Design the body of a small work lamp that sits on a 1:14 dumper and can be tilted.

- Light: a module of 7 x 5.2 x 1 mm with a 0.8 mm high LED on it, 0.1 W. It is glued in.
- Lens: clear, 8.6 x 6.6 x 1 mm, corners 0.8, glued in flush.
- Lead: two wires, 1.44 mm across both, leaving downward or to the rear.
- Bracket: two cheeks 0.8 thick, 4.6 apart, with 1.8 mm holes, rounded to 1.75 about them. A screw head lies 2.1 below the holes' axis.
- Neighbours, from the holes' axis: the top rear edge of the bed's headboard is 4 in front and level with it, and swings up about a hinge 126 in front and 64.5 below. A grab rail of 2.5 mm wire runs across behind, its middle 7.5 back and 3.5 up.
- An M1.6 x 8 screw clamps it; its nut is 3.2 across flats and 1.3 thick, and there is no room for a spanner on it.
- Knocks from excavator buckets, damp sand.
- 300 a year, no mould.

Printing in PA12 powder gives the lamp its pockets, lug and cable way in one tough piece without a mould.

The lens sets the size. It lies in a recess with 0.1 mm round it, and 0.8 mm of wall outside that makes the front 10.4 x 8.4 mm. Behind it a room of 7.2 x 5.4 mm leaves a ledge for the lens and ends in a seat for the module, 4.5 mm from the front. The body is 7 mm deep, with rounded edges.

The lug is 4.6 mm wide to fill the bracket, and rounded to 1.8 mm so that it clears the screw head below. The pivot lies 1.8 mm under the body, just past the cheeks' radius, so the lamp tilts clear of its bracket. It goes 25° back before it meets the grab rail. Forward it must stay within 30°, or the headboard strikes it when the bed tips.

Beside one cheek hangs a plate with a hexagonal hole. It holds the nut, and one key tightens the screw. The lead leaves through a slot 2.1 mm wide, open below and behind.

The model, in build123d:

```python
"""Lamp housing."""

from math import radians, tan
from build123d import *

X = Vector(1, 0, 0)
Y = Vector(0, 1, 0)
CUT = Mode.SUBTRACT
CLEAR = {1.6: 1.8, 2: 2.2}
NUT_FLATS, NUT_H = 3.2, 1.3  # ISO 4032 M1.6
DRILL_POINT = 118
SLIP = 0.05
LAMP_PIVOT_Z = 105
LAMP_Z = 111
LAMP_SIZE = (7, 10.4, 8.4)
LAMP_LUG = 4.6
LAMP_BRACKET_T = 0.8
LENS = (8.6, 6.6, 1)


def front(y=0):
    """The sketch plane (x, z) at y; it extrudes toward -y."""
    return Plane.XZ.offset(-y)


def polygon(points, plane=Plane.XY):
    """A sketch through (u, v) or (u, v, corner radius)."""
    with BuildSketch(plane) as sketch:
        with BuildLine():
            Polyline(*[p[:2] for p in points], close=True)
        make_face()
        for u, v, r in (p for p in points if len(p) == 3):
            fillet(sketch.vertices().sort_by_distance((u, v, 0))[0], r)
    return sketch.sketch


def oblong(us, vs, r, plane=Plane.XY):
    return polygon([(u, v, r) for u, v in ((us[0], vs[0]), (us[1], vs[0]), (us[1], vs[1]), (us[0], vs[1]))], plane)


def block(xs, ys, zs, mode=Mode.ADD):
    with Locations((sum(xs) / 2, sum(ys) / 2, sum(zs) / 2)):
        Box(*(abs(b - a) for a, b in (xs, ys, zs)), mode=mode)


def boss(at, way, d, length, mode=Mode.ADD):
    with Locations(Plane(at, z_dir=way)):
        Cylinder(d / 2, length, align=(Align.CENTER, Align.CENTER, Align.MIN), mode=mode)


def turn(section, plane=Plane.XY, mode=Mode.ADD):
    """Revolves a half section about the plane's normal."""
    points = [(0, section[0][1])] * bool(section[0][0]) + section + [(0, section[-1][1])] * bool(section[-1][0])
    revolve(polygon(points, Plane(plane.origin, plane.x_dir, -plane.y_dir)), Axis(plane.origin, plane.z_dir), mode=mode)


def bore(at, way, steps, point=False):
    """A stepped hole of (diameter, depth), flat or ending in the drill's point."""
    section = [p for (d, z), start in zip(steps, [0] + [z for _, z in steps]) for p in ((d / 2, start), (d / 2, z))]
    tip = [(0, steps[-1][1] + steps[-1][0] / 2 / tan(radians(DRILL_POINT / 2)))] * point
    turn(section + tip, Plane(at, z_dir=way), CUT)


def hole(at, way, d, depth, point=False):
    bore(at, way, [(d, depth)], point)


pivot, face = LAMP_PIVOT_Z - LAMP_Z, -LAMP_SIZE[0] / 2
with BuildPart() as lamp:
    Box(*LAMP_SIZE)
    fillet(lamp.edges().filter_by(Axis.X) + lamp.edges().group_by(Axis.X)[-1], 1.4)
    block((-2.3, 1.3), (-LAMP_LUG / 2, LAMP_LUG / 2), (pivot, -3))
    boss((-0.5, -LAMP_LUG / 2, pivot), Y, 3.6, LAMP_LUG)
    trap = -LAMP_LUG / 2 - LAMP_BRACKET_T - 0.1  # a pocket keeps the nut from turning
    block((-3.3, 2.3), (trap - NUT_H, trap), (pivot - 2.5, -2.5))
    with BuildSketch(front(trap)):
        with Locations((-0.5, pivot)):
            RegularPolygon(NUT_FLATS / 2 + SLIP, 6, major_radius=False)
    extrude(amount=NUT_H, mode=CUT)
    hole((-0.5, -LAMP_LUG / 2, pivot), Y, CLEAR[1.6], LAMP_LUG)
    extrude(oblong((-LENS[0] / 2 - 0.1, LENS[0] / 2 + 0.1), (-LENS[1] / 2 - 0.1, LENS[1] / 2 + 0.1), 0.9, Plane.YZ.offset(face)), LENS[2], dir=X, mode=CUT)
    block((face, 1), (-3.6, 3.6), (-2.7, 2.7), CUT)
    block((1, 2.6), (-2.1, 0), (-LAMP_SIZE[2], 1), CUT)  # cable way
    block((1.4, 4), (-2.1, 0), (-LAMP_SIZE[2], -2), CUT)

result = lamp.part
```
